This arbor turns once an hour in a watch movement. The spring barrel drives it; it drives the train and carries the friction-driven minute hand. Levels are in mm from the dial face, minus towards the back.

- Bearings: ruby, hole 0.90, inner faces at -2.10 and -3.80; end play 0.04 in all.
- Barrel: 54 teeth, module 0.3, 20°, from -2.40 to -2.90, centres 9.40 apart, one turn in 6.75 h.
- Brass wheel, 0.20 thick, from -3.35 to -3.55. Its hole can be punched to suit.
- Hand carrier: a sleeve of bore 0.80 that stands on the arbor at -1.10 and reaches 2.25. Two springy dents at 0.55, with 0.76 between them, must snap on and hold it down.
- Torque 3 N mm, tooth force 2.5 N.
- The shop hobs module 0.3 and coarser. 100,000 a year.

54 teeth turning once in 6.75 h call for 8 leaves. At module 0.3 the plain centre distance is 9.30, so I shift the profile out by 0.3 module. That takes up 0.09 of the extra 0.10 and makes the roots stouter. Module 0.3 can be hobbed, so the piece is turned from C45 bar, hobbed and hardened; pivots and sleeve seat are then ground and polished.

The wheel needs a drive that can't slip. Below -3.35 the leaves are turned down to stubs 2.25 across, which bite into a hole of the same form, 2.20 across, like a knurl. The ends of the full leaves are the shoulder.

The pivots are 0.89, the sleeve's seat 0.77. Its groove falls gently from 0.77 at level 0.66 to 0.71 at -0.40. The dents spread by 0.01 over the head, then rest on that taper, which draws the sleeve down onto its step. Both ends are rounded by 0.2 to find their holes.

CAD program (FreeCAD, mm):

```python
"""Centre pinion. The stubs of its leaves cut into the wheel like a knurl."""

import FreeCAD as App
import Part
from FreeCAD import Vector
from math import acos, cos, degrees, pi, radians, sin, tan


def polar(r, angle):
    return Vector(r * cos(radians(angle)), r * sin(radians(angle)), 0)


PIVOT_PLAY = 0.01
SHAKE = 0.02
BITE = 0.05
PLATE_T = 2.1
EDGE = 0.1
BACK_Z = -4.6
TRAIN_Z = -3.8
CENTRE_JEWEL = (2, 0.9)
CENTRE_PIVOT = CENTRE_JEWEL[1] - PIVOT_PLAY  # polished when hard
CENTRE_LEAVES = 8
HOB_M = 0.3
CENTRE_SHIFT = 0.3
BACKLASH = 0.02
WHEEL_T = 0.2
CENTRE_WHEEL_Z = -3.55
CENTRE_LEAVES_TOP = -2.3
LEAVES_Z = -3.7
SPLINE_D = 2.2
UPPER = -PLATE_T - SHAKE
LOWER = TRAIN_Z + SHAKE
PIVOT_L = 0.45
CENTRE_SHOULDER_D, CANNON_SEAT_D, CANNON_Z, CANNON_TOP = 1.5, 0.77, -1.1, 2.25
CENTRE_ARBOR = [(CANNON_SEAT_D, CANNON_TOP), (CENTRE_PIVOT, CANNON_Z), (CENTRE_SHOULDER_D, UPPER),
                (HOB_M * (CENTRE_LEAVES + 2 + 2 * CENTRE_SHIFT), CENTRE_LEAVES_TOP), (SPLINE_D + BITE, CENTRE_WHEEL_Z + WHEEL_T),
                (CENTRE_SHOULDER_D, LEAVES_Z), (CENTRE_PIVOT, LOWER), (0, LOWER - PIVOT_L)]
SNAP_GROOVE = [(CANNON_SEAT_D, 0.66), (0.71, -0.4), (CANNON_SEAT_D, -0.5)]  # diameter, level: its back taper draws the cannon pinion onto the shoulder


def revolved(points):
    """Revolves a closed outline of (radius, level) about the z axis."""
    outline = Part.makePolygon([Vector(r, 0, z) for r, z in [*points, points[0]]])
    return Part.Face(outline).revolve(Vector(0, 0, 0), Vector(0, 0, 1), 360)


def turned(steps):
    """Revolves steps of (diameter, top level) about the z axis."""
    points = [(d / 2, z) for (d, top), (_, end) in zip(steps, steps[1:]) for z in (top, end)]
    return revolved([(0, steps[0][1]), *points, (0, steps[-1][1])])


def involute(count, shift, z0, z1):
    """Hobbed teeth of 20 degrees between two levels; one lies on +x."""
    r, pressure = HOB_M * count / 2, radians(20)
    root, tip, base = r - HOB_M * (1.25 - shift), r + HOB_M * (1 + shift), r * cos(pressure)

    def half(at):
        roll = acos(min(1, base / at))
        return degrees((HOB_M * (pi / 2 + 2 * shift * tan(pressure)) - BACKLASH) / 2 / r + tan(pressure) - pressure - tan(roll) + roll)

    outline = []
    for k in range(count):
        a = 360 * k / count
        following = 360 * (k + 1) / count
        outline += [
            Part.Arc(polar(root, a - half(root)), polar(r, a - half(r)), polar(tip, a - half(tip))),
            Part.Arc(polar(tip, a - half(tip)), polar(tip, a), polar(tip, a + half(tip))),
            Part.Arc(polar(tip, a + half(tip)), polar(r, a + half(r)), polar(root, a + half(root))),
            Part.LineSegment(polar(root, a + half(root)), polar(root, following - half(root))),
        ]
    face = Part.Face(Part.Wire([curve.toShape() for curve in outline]))
    return face.extrude(Vector(0, 0, z1 - z0)).translated(Vector(0, 0, z0))


def round_ends(p, r):
    """Rounds both ends of an arbor, so that they find their holes."""
    levels = [v.Z for v in p.Vertexes]
    ends = min(levels), max(levels)
    rims = [e for e in p.Edges
            if len(e.Vertexes) == 1 and any(abs(e.Vertexes[0].Z - z) < 1e-6 for z in ends)]
    return p.makeFillet(r, rims)


result = (
    round_ends(turned(CENTRE_ARBOR), 2 * EDGE)
    .cut(revolved([(d / 2, z) for d, z in SNAP_GROOVE]))
    .common(involute(CENTRE_LEAVES, CENTRE_SHIFT, BACK_Z, CANNON_TOP))
    .removeSplitter()
)
Part.show(result)
```
